The pressure tube of a small gas strut holds nitrogen at up to 80 bar and guides a floating O-ring, 13.6 mm across when free, along its bore. Measured from the closed end, where a cap with a 12.8 mm spigot is welded on, it must stop a 12.6 mm steel washer with its front face at 96.9 mm, support a 12.8 mm spacer from 99.3 mm, and hold a 12.96 mm brass guide that ends at 115.5 mm with a 1 mm edge radius. The gas pushes the guide outward with 840 N, and the washer lands with 164 N plus the flap's momentum. A 5.96 mm rod passes through the open end. The inner pieces go in from that end. Among them is a rubber U-ring, 13.7 mm across its lips when free, which seals against the bore from 105 to 109.5 mm, where the guide begins. At most 18 mm across; indoor kitchen use; 500,000 a year.

The tube has to let its contents in and then trap them, so its two inner features are rolled after filling. I choose drawn S235 tube, 15 × 1 mm: it welds well, and its 13 mm bore suits the O-ring and the seal as drawn, without honing. At 80 bar the hoop stress is 8 × (7.5² + 6.5²) / (7.5² − 6.5²) = 56 MPa.

A groove centred at 98 mm raises a bead of 11.4 mm bore inside. It overlaps the washer by 0.6 mm a side; its other flank carries the spacer. One groove thus does two jobs.

The mouth is rolled in to 10 mm, with a 2 mm outer and 1 mm inner radius that follows the guide's edge. This holds the guide without a thread or a ring, and leaves 2 mm round the rod. The O-ring is 0.3 mm a side larger than the bore and the seal 0.35 mm, so a plain cut edge at the mouth would nick them. Before filling and rolling, I therefore have the blank's mouth opened inside by 0.45 mm a side, to 13.9 mm, tapering over 1 mm of length. That clears the seal by 0.1 mm a side. Rolling turns the taper in under the lip's edge, which is drawn without it. The taper ends within the bend, whose root keeps its full wall, and the guide's 840 N shears that root with only 840 / (π × 13 × 1) = 21 MPa. The finished tube is 116.5 mm long. Silver paint goes on after charging, so none reaches the bore.

The part in CadQuery (millimetres):

```python
"""Tube. The groove that stops the piston and the lip that holds the guide are rolled once the inner pieces are in; both shorten the tube."""

import math

import cadquery as cq

tube_d, tube_len, lip_r = 15, 116.5, 2
groove_from_mouth, groove_r = 18.5, 0.6
wall, mouth_d, bead_d = 1, 10, 11.4  # the groove is rolled until its bead has this bore, within 0.2
mouth_lead, mouth_lead_len = 0.45, 1  # lead-in for seal and ring, cut inside the blank's mouth; the rolled lip is drawn without it
bore = tube_d - 2 * wall
bead_r = groove_r + wall
groove_x, groove_z = bead_d / 2 + bead_r, tube_len - groove_from_mouth

# half the length of the bead along the bore, and where the groove runs into its rounded edges
bead_h = math.sqrt(bead_r**2 - (groove_x - bore / 2) ** 2)
edge_x = groove_x - (groove_x - bore / 2) * groove_r / bead_r
edge_h = bead_h * groove_r / bead_r

tube = (
    cq.Workplane("XZ")
    .moveTo(bore / 2, 0)
    .lineTo(tube_d / 2, 0)
    # groove, with its edges rounded
    .lineTo(tube_d / 2, groove_z - bead_h)
    .tangentArcPoint((edge_x, groove_z - edge_h), relative=False)
    .threePointArc((groove_x - groove_r, groove_z), (edge_x, groove_z + edge_h))
    .tangentArcPoint((tube_d / 2, groove_z + bead_h), relative=False)
    # lip
    .lineTo(tube_d / 2, tube_len - lip_r)
    .tangentArcPoint((tube_d / 2 - lip_r, tube_len), relative=False)
    .lineTo(mouth_d / 2, tube_len)
    .lineTo(mouth_d / 2, tube_len - wall)
    .lineTo(tube_d / 2 - lip_r, tube_len - wall)
    .tangentArcPoint((bore / 2, tube_len - lip_r), relative=False)
    # bead
    .lineTo(bore / 2, groove_z + bead_h)
    .threePointArc((bead_d / 2, groove_z), (bore / 2, groove_z - bead_h))
    .close()
    .revolve(360, (0, 0, 0), (0, 1, 0))
)

result = tube
```
